Datum: x aft of the rear axle, y from the middle, z above ground, mm.
- Carries the front axle of a tracked radio-controlled vehicle under the nose of its body.
- Body: flat underside at z 33 from x -260 to -207, reaching about 17 mm to each side of the middle at the front and 28 at the back; behind it the body steps down to z 20. It has 6 mm pegs 1.9 long at x -252.5 and -217, y 0. Its 2.6 mm screws stand at (-218, ±13) and (-240, ±10); the second pair also holds a bumper below.
- Axle: fixed steel rod, 5.95 diameter, at x -252, z 26.5, passing right through.
- Wheels: centred at y ±107; their washers start at y ±93.2. Belts run from y ±86 outward.
- A mated pair of battery plugs, 10.2 wide, 21 long and 5.2 high, sits on top, centred at (-234, -49), and must unplug by hand.
- Load: 200 N upward on one wheel.
- Keep above z 15. Damp grass and grit.
- 100,000 a year.

The 200 N knock acts far outboard, so this is a bending part first. A solid bar would sink and cool slowly in the mould. A downward-open ABS shell, 11 mm deep with a 2 mm top, gets its stiffness from ribs instead.

In plan it is a wishbone, 48 mm fore and aft at the middle and narrowing to the tips. Three cross webs and three ribs a side brace it, and the trailing wall is 3.5 mm at the middle and 2.7 near the tips. The ribs ahead of the first web reach down to the rod, so it bears on them as well as in its stubs.

The 12.5 mm stubs run out to y 93, inside the wheels, with gussets at their roots. The tool parts at the axle's height and two slides draw the bores. Two sprung jaws on top hold one half of the plug pair, and a 1 mm stop at each end keeps the pair from sliding. To unplug it, a hand lifts the pair out past the jaws' ramped barbs and then pulls it apart.

Stress in the arm is estimated at 45 MPa, where ABS begins to yield. That leaves no margin and needs a test.

The model, in CadQuery:

```python
"""Front beam."""

import math
import cadquery as cq


def tan(angle):
    return math.tan(math.radians(angle))


WALL = 2
DRAFT = 1
FINE_DRAFT = 0.6  # ribs and long cores
LEAD_IN = 0.4
CLEAR_D = 2.9
SEAT_PLAY = 0.1
SIDES = (-1, 1)  # left, right
WHEELBASE = 252
TRACK_Y = 107
FRONT_AXLE = (-WHEELBASE, 26.5)
RIB_T = 1.4
NOSE_FLOOR_Z = 33
BROW_X = -208
BEAM_SCREWS = [(-218, side * 13) for side in SIDES]
BUMPER_SCREWS = [(-240, side * 10) for side in SIDES]
BEAM_PEGS = [(-252.5, 0), (-217, 0)]
BEAM_PEG_D = 6
BEAM_FRONT_X, BEAM_Z = -258, 22
BEAM_TRAILING_EDGE, BEAM_CORNER_R = [(-241, 72), (-222, 62), (-210, 36)], 16
BEAD_W, BEAD_H, BEAD_X, BEAD_Y = 2.5, 1, -244, 33  # along each arm's trailing edge
STUB_D, STUB_Y = 12.5, 93
STUB_ROOT_Y = 60
STUB_GUSSET, STUB_GUSSET_T = [(-247, 91), (-247, 68), (-235, 68)], 3
SPINE_W, SPINE_H, SPINE_Y = 4, 1.5, (23, 69)
BEAM_RIB_Y, BEAM_WEB_X = (20, 37, 53), (-246.6, -233.5, -225.5)  # the first web boxes the axle in, and the ribs bear on it
BEAM_REAR_T = 3.5  # the trailing wall takes most of a knock on a wheel
PLUG_X, PLUG_Y = -234, -49
PLUG = (10.2, 10.5, 5.2)
CLIP_T, CLIP_W, CLIP_BARB, CLIP_NOSE, CLIP_GAP = 1.05, 6, 0.35, 1.6, 0.2
PLUG_STOP = (5, 1.6, 1)  # at each end of the mated pair, under the leads
ROD_D = 5.95
ROD_BORE = 6.1
END_PLAY = 0.1


def drafted(outline, root, tip, draft):
    """A plan drawn out from the height root to the height tip, narrowing by the draft."""
    prism = cq.Workplane("XY").placeSketch(outline).extrude(abs(tip - root), taper=draft)
    if tip < root:
        prism = prism.mirror("XY")
    return prism.translate((0, 0, root))


def pad(xs, ys, root, tip, radius=0, draft=DRAFT):
    """A block between two x and two y at its root, drafted toward its tip along z."""
    outline = (
        cq.Sketch()
        .push([(sum(xs) / 2, sum(ys) / 2)])
        .rect(abs(xs[1] - xs[0]), abs(ys[1] - ys[0]))
        .reset()
    )
    if radius:
        outline = outline.vertices().fillet(radius).reset()
    return drafted(outline, root, tip, draft)


def span(middle, width):
    return middle - width / 2, middle + width / 2


def beam_wall(inset, root, tip, draft):
    """The wishbone's plan, inset at the height root, drafted toward the height tip."""
    half = [(BEAM_FRONT_X, BEAM_TRAILING_EDGE[0][1]), *BEAM_TRAILING_EDGE]
    points = [*half[::-1], *[(x, -y) for x, y in half]]
    plan = cq.Sketch().polygon([*points, points[0]]).vertices("not <X").fillet(BEAM_CORNER_R).reset()
    if inset:
        plan = cq.Sketch().face(plan.wires().val().offset2D(-inset, "intersection")[0])
    return drafted(plan, root, tip, draft)


def clip_windows():
    """The windows under the barbs of the plug's clip. Each ends in the ramp that lets the plug out again."""
    top = NOSE_FLOOR_Z + PLUG[2] + CLIP_BARB + END_PLAY
    left, right = [
        pad(
            (PLUG_X + side * (PLUG[0] / 2 + CLIP_GAP), PLUG_X + side * (PLUG[0] / 2 - WALL)),
            span(PLUG_Y + PLUG[1] / 2, CLIP_W + 1),
            NOSE_FLOOR_Z - WALL - 1,
            top,
            draft=FINE_DRAFT,
        )
        for side in SIDES
    ]
    return (
        left.faces(">Z").edges("<X").chamfer(CLIP_BARB + CLIP_GAP)
        .union(right.faces(">Z").edges(">X").chamfer(CLIP_BARB + CLIP_GAP))
    )


def make_front_beam():
    ceiling, tip_y = NOSE_FLOOR_Z - WALL, BEAM_TRAILING_EDGE[0][1]
    axle_x, axle_z = FRONT_AXLE

    room = beam_wall(WALL, BEAM_Z, ceiling, DRAFT).intersect(
        beam_wall(WALL, BEAM_Z, ceiling, DRAFT).translate((WALL - BEAM_REAR_T, 0, 0))
    )
    for y in BEAM_RIB_Y:
        for side in SIDES:
            for xs, foot in (((BEAM_FRONT_X, BEAM_WEB_X[0]), axle_z + ROD_D / 2), ((BEAM_WEB_X[0], BROW_X), BEAM_Z)):
                room = room.cut(pad(xs, span(side * y, RIB_T), ceiling + 0.5, foot, draft=FINE_DRAFT))
    for x in BEAM_WEB_X:
        room = room.cut(pad(span(x, WALL), span(0, 2 * tip_y), ceiling + 0.5, BEAM_Z, draft=FINE_DRAFT))

    # it runs on inside the arm, between the front wall and the web
    stub = (
        cq.Workplane(cq.Plane(origin=(axle_x, STUB_ROOT_Y - 1, axle_z), xDir=(1, 0, 0), normal=(0, 1, 0)))
        .circle(STUB_D / 2)
        .extrude(STUB_Y - STUB_ROOT_Y + 1)
        .union(pad((BEAM_FRONT_X + 1, BEAM_WEB_X[0]), (STUB_ROOT_Y - 1, tip_y - 1), ceiling + 0.5, axle_z))
        .cut(pad(span(axle_x, 2 * STUB_D), (0, STUB_ROOT_Y), axle_z - STUB_D, NOSE_FLOOR_Z))
    )

    gusset = cq.Sketch().polygon([*STUB_GUSSET, STUB_GUSSET[0]])

    bead = (
        beam_wall(0.3, NOSE_FLOOR_Z, NOSE_FLOOR_Z + BEAD_H, 20)
        .cut(beam_wall(BEAD_W, NOSE_FLOOR_Z + BEAD_H, NOSE_FLOOR_Z, 20))
        .intersect(pad((BEAD_X, 0), (BEAD_Y, TRACK_Y), NOSE_FLOOR_Z, NOSE_FLOOR_Z + BEAD_H, draft=20))
    )

    beam = beam_wall(0, axle_z, BEAM_Z, DRAFT).union(beam_wall(0, axle_z, NOSE_FLOOR_Z, DRAFT))
    for way in SIDES:
        plate = drafted(gusset, axle_z, axle_z + way * STUB_GUSSET_T / 2, DRAFT)
        beam = beam.union(plate).union(plate.mirror("XZ"))
    beam = beam.cut(room)
    for feature in (stub, bead):
        beam = beam.union(feature).union(feature.mirror("XZ"))

    for side in SIDES:
        spine = pad(span(axle_x, SPINE_W), [side * y for y in SPINE_Y], NOSE_FLOOR_Z, NOSE_FLOOR_Z + SPINE_H, 1.5, 20)
        jaw_x, jaw_ys, barb_z = PLUG_X + side * PLUG[0] / 2, span(PLUG_Y + PLUG[1] / 2, CLIP_W), NOSE_FLOOR_Z + PLUG[2]
        jaw = (
            pad((jaw_x - side * (CLIP_BARB + 0.1), jaw_x + side * (CLIP_T + CLIP_GAP)), jaw_ys, NOSE_FLOOR_Z, barb_z + CLIP_NOSE)
            .faces(">Z")
            .edges("<X" if side > 0 else ">X")
            .chamfer(0.8)
        )
        stop_y = PLUG_Y + side * (PLUG[1] + 2 * CLIP_GAP + PLUG_STOP[1] / 2)
        stop = pad(span(PLUG_X - 1, PLUG_STOP[0]), span(stop_y, PLUG_STOP[1]), NOSE_FLOOR_Z, NOSE_FLOOR_Z + PLUG_STOP[2])
        beam = beam.union(spine).union(jaw).union(stop)
    beam = beam.cut(clip_windows())

    floor = cq.Workplane("XY", origin=(0, 0, NOSE_FLOOR_Z))
    beam = beam.copyWorkplane(floor).pushPoints(BEAM_SCREWS + BUMPER_SCREWS).hole(CLEAR_D)
    peg_bore = BEAM_PEG_D + SEAT_PLAY
    beam = beam.copyWorkplane(floor).pushPoints(BEAM_PEGS).cskHole(peg_bore, peg_bore + 2 * LEAD_IN, 90)

    length = STUB_Y - STUB_ROOT_Y + 1
    mouth_r = ROD_BORE / 2 + 0.1 + LEAD_IN
    for side in SIDES:
        rod_bore = cq.Solid.makeCone(
            ROD_BORE / 2,
            ROD_BORE / 2 + length * tan(FINE_DRAFT / 2),
            length,
            cq.Vector(axle_x, side * (STUB_ROOT_Y - 1), axle_z),
            cq.Vector(0, side, 0),
        )
        lead_in = cq.Solid.makeCone(
            mouth_r,
            mouth_r - LEAD_IN,
            LEAD_IN,
            cq.Vector(axle_x, side * STUB_Y, axle_z),
            cq.Vector(0, -side, 0),
        )
        beam = beam.cut(cq.Workplane(obj=rod_bore)).cut(cq.Workplane(obj=lead_in))
    return beam


result = make_front_beam()
```
